How far the test probes are compressed depends on this small stop. A sprung nest top comes down, and a hardened steel bush in it must land here after exactly 3 mm of travel.

Datum: the floor of the aluminium nest base, on the post's axis.

- The floor is 8.5 mm thick, with an M4 thread through it. Nothing may stick out below.
- At rest the bush's lower face is 7.5 mm above the floor. It has a 4.5 mm bore and is 7.4 mm across.
- The bush sits in an 8 mm hole that continues down to the nest top's underside, 3.5 mm above the floor at rest. The post enters this hole.
- Load: up to 147 N, 300,000 times a year.

It is fitted from above, where only a screwdriver reaches. 240 a year for the series.

The bush starts at 7.5 mm and may travel 3 mm, so the post is 4.5 mm high. This height sets the probes, so the top is ground after hardening.

The head is 7.5 mm across and enters the 8 mm hole with 0.25 mm all round. The bush lands on a ring of about 16 mm² once the slot is taken off, and 147 N gives 9 MPa. That is low, but the blow repeats 300,000 times a year against hard steel. I therefore use 420 stainless, hardened through to 48 HRC, so that the height does not wear.

An M4 stud, 7.5 mm long, ends 1 mm inside the floor. A 1.5 mm relief under the head lets the shoulder seat flat on the floor, which is the datum. The screwdriver slot is 1.5 mm wide and 1.4 mm deep. Thread and shoulder are turned together from the bar.

The part in CadQuery (millimetres):

```python
"""Stop post. The alignment bush lands on it, which sets how far the probes are pressed."""

import cadquery as cq

FLOAT_T = 12
FLOAT_GAP = 3.5
FLOAT_TRAVEL = 3
BUSH_L = 8
STOP_D, STOP_STUD, STOP_RELIEF, STOP_SLOT = 7.5, 7.5, 1.5, (1.5, 1.4)  # a post under each bush
STOP_H = FLOAT_GAP + FLOAT_T - BUSH_L - FLOAT_TRAVEL


def turned(*profile):
    """A body of revolution about z, from (diameter, z) corners."""
    return (
        cq.Workplane("XZ")
        .polyline([(d / 2, z) for d, z in profile])
        .close()
        .revolve(360, (0, 0, 0), (0, 1, 0))
    )


post = turned(
    (0, -STOP_STUD),
    (3, -STOP_STUD),
    (4, 0.5 - STOP_STUD),
    (4, -STOP_RELIEF),
    (3, -STOP_RELIEF),
    (3, 0),
    (STOP_D, 0),
    (STOP_D, STOP_H - 0.4),
    (STOP_D - 0.8, STOP_H),
    (0, STOP_H),
)
post = (
    post.faces(">Z")
    .workplane(origin=(0, 0, 0))
    .rect(STOP_D, STOP_SLOT[0])
    .cutBlind(-STOP_SLOT[1])  # for a screwdriver
)

result = post
```
